Eight gas pipes enter a cabinet through its roof, each by a rubber membrane that the installer pierces on site. Design the part that holds the membranes and the pipes' clamps.

- The roof is 2.5 mm steel, 1100 mm wide. The entries lie in a row 45 mm in front of its rear edge, the first 95 mm from the left edge, the others at a pitch of 123 mm.
- Under each entry the roof has a 38 mm hole. The membrane grommets snap into 28 mm holes and have a 30 mm lip below.
- 28 mm in front of and behind entries 2 and 7, the roof has 5.5 mm holes for M5 x 8 screws from inside.
- At the other six entries a pipe clamp takes two M5 screws from above, at the same 28 mm. A clamp may carry 3 m of 3/4 inch pipe, about 20 N.
- The cabinet is kept 37 Pa under the room; leaks past this part must be small.
- An exhaust flange begins 109 mm in front of the row.
- Installers handle the edges.
- Yearly need: 200, one per cabinet.

The clamps need threads on top of a roof whose 2.5 mm holds only three turns of M5. A flat strip of 5 mm DC01 gives six, and it can carry the grommets too.

The strip is 1090 x 84 mm. Its eight 28 mm holes lie over the roof's 38 mm holes, which leave room for the grommets' lips.

Sixteen M5 threads stand 28 mm before and behind the entries. Each has 11.5 mm of steel toward the grommet's hole and as much toward the strip's edge. The four at entries 2 and 7 take the screws from inside, so the strip is held without any screw head on top. The other twelve are for clamps. Under these the roof is closed, but an unused thread still opens into the joint between strip and roof. So a bead of sealant runs round each of the roof's holes, those for the screws too. Round the 38 mm holes it lies on the 6.5 mm of steel inside the threads, and an unused thread lets no air in.

The strip is laser cut, and its edges are broken by 0.3 mm for the hands and the coat. Then it is tapped and powder coated, the threads plugged.

CAD program (FreeCAD, mm):

```python
"""Roof strip. x = 0 is the middle of the roof, y = 350 its rear edge and z = 0 its top."""

import FreeCAD as App
import Part
from FreeCAD import Vector

EDGE = 0.3  # broken edges of the strip and its holes
STRIP_W, STRIP_D, STRIP_Y, STRIP_R = 1090, 84, 305, 2
STRIP_T = 5
ENTRIES, FIRST_ENTRY, ENTRY_PITCH = 8, -455, 123
ENTRY_XS = [FIRST_ENTRY + ENTRY_PITCH * k for k in range(ENTRIES)]
ENTRY_HOLE = 28
STRIP_TAP_Y = 28
STRIP_TAPS = [(x, STRIP_Y + side * STRIP_TAP_Y) for x in ENTRY_XS for side in (-1, 1)]  # for the installer's pipe clamps; at entries 2 and 7 for the screws from inside


def deck_holes(places, d):
    return [Part.makeCylinder(d / 2, STRIP_T + 2, Vector(x, y, -1)) for x, y in places]


def roof_strip_blank():
    strip = Part.makeBox(STRIP_W, STRIP_D, STRIP_T, Vector(-STRIP_W / 2, STRIP_Y - STRIP_D / 2, 0))
    corners = [e for e in strip.Edges if abs(e.CenterOfMass.z - STRIP_T / 2) < 0.01]
    strip = strip.makeFillet(STRIP_R, corners)
    holes = deck_holes([(x, STRIP_Y) for x in ENTRY_XS], ENTRY_HOLE)
    holes += deck_holes(STRIP_TAPS, 5)  # M5
    return strip.cut(holes)


blank = roof_strip_blank()

# every edge around the top and bottom faces
rims = [e for e in blank.Edges if abs(e.CenterOfMass.z - STRIP_T / 2) > STRIP_T / 4]
panel = blank.makeChamfer(EDGE, rims)

result = panel
Part.show(result)
```
